Two parallel upright rods guide an arm that moves 80 mm up and down inside a laboratory instrument. Design the rod; 2,000 a year are needed.

- It stands in two plastic walls, each 4.2 mm thick with a 6 mm reamed seat. Their outer faces are 143 mm apart, and may be a few tenths more.
- It goes in lengthwise through both walls, and must then stay put without glue.
- Two lined bushes, 6.02 mm bore, slide on it with their middles 33.6 mm apart.
- Room beyond each wall: 5 mm.
- Normal load: a tilting moment of 0.2 N m through the two bushes.
- Crash load: 12 N m, at any height.
- Solvent vapour, no grease.

Vapour and dry bushes call for a smooth rod that doesn't rust. Stainless 303 turns well, and grinding then gives the running surface. At 5.97 mm it slides into the seats and leaves 0.05 mm in the bushes.

In a crash the bushes push with 12,000 / 33.6 = 357 N each way, and the walls answer with 12,000 / 139 = 86 N. With the arm at the bottom, the upper bush sits 99 mm from the upper wall, so the rod bends there with 8.5 N m, or 8,500 / 20.9 = 407 MPa. Even cold-drawn bar may yield at that, so the crash is to be tested.

A groove outside each wall takes an E-clip, so the rod can be pushed through and locked, or removed again. The grooves' inner faces are 143.5 mm apart; the extra 0.5 mm takes up the walls' scatter. They are 4 mm across and lie outside the walls, away from the bending. Each end runs 3 mm past its groove's inner face, and is chamfered to enter seats and bushes.

The model, in CadQuery:

```python
"""Z rod."""

import cadquery as cq

Z_ROD = 6
ROD_PLAY = 0.03
ROD_END = 3
END_PLAY = 0.5  # of the rods, for the scatter of the walls that carry them
Z_CLIP = (4, 9, 0.7)
SLIDE_Z = (44, 187)


def turned(*profile):
    """Revolves points (radius, z) about the z axis."""
    return cq.Workplane("XZ").polyline(profile).close().revolve(360, (0, 0, 0), (0, 1, 0))


Z_SPAN = SLIDE_Z[1] - SLIDE_Z[0]
d = Z_ROD
span = Z_SPAN + END_PLAY
clip = Z_CLIP

r, groove, width, tip = (d - ROD_PLAY) / 2, clip[0] / 2, clip[2] + 0.05, span + ROD_END
rod = turned((0, -ROD_END), (r - 0.5, -ROD_END), (r, 0.5 - ROD_END), (r, -width), (groove, -width), (groove, 0), (r, 0), (r, span), (groove, span),
             (groove, span + width), (r, span + width), (r, tip - 0.5), (r - 0.5, tip), (0, tip))

result = rod
```
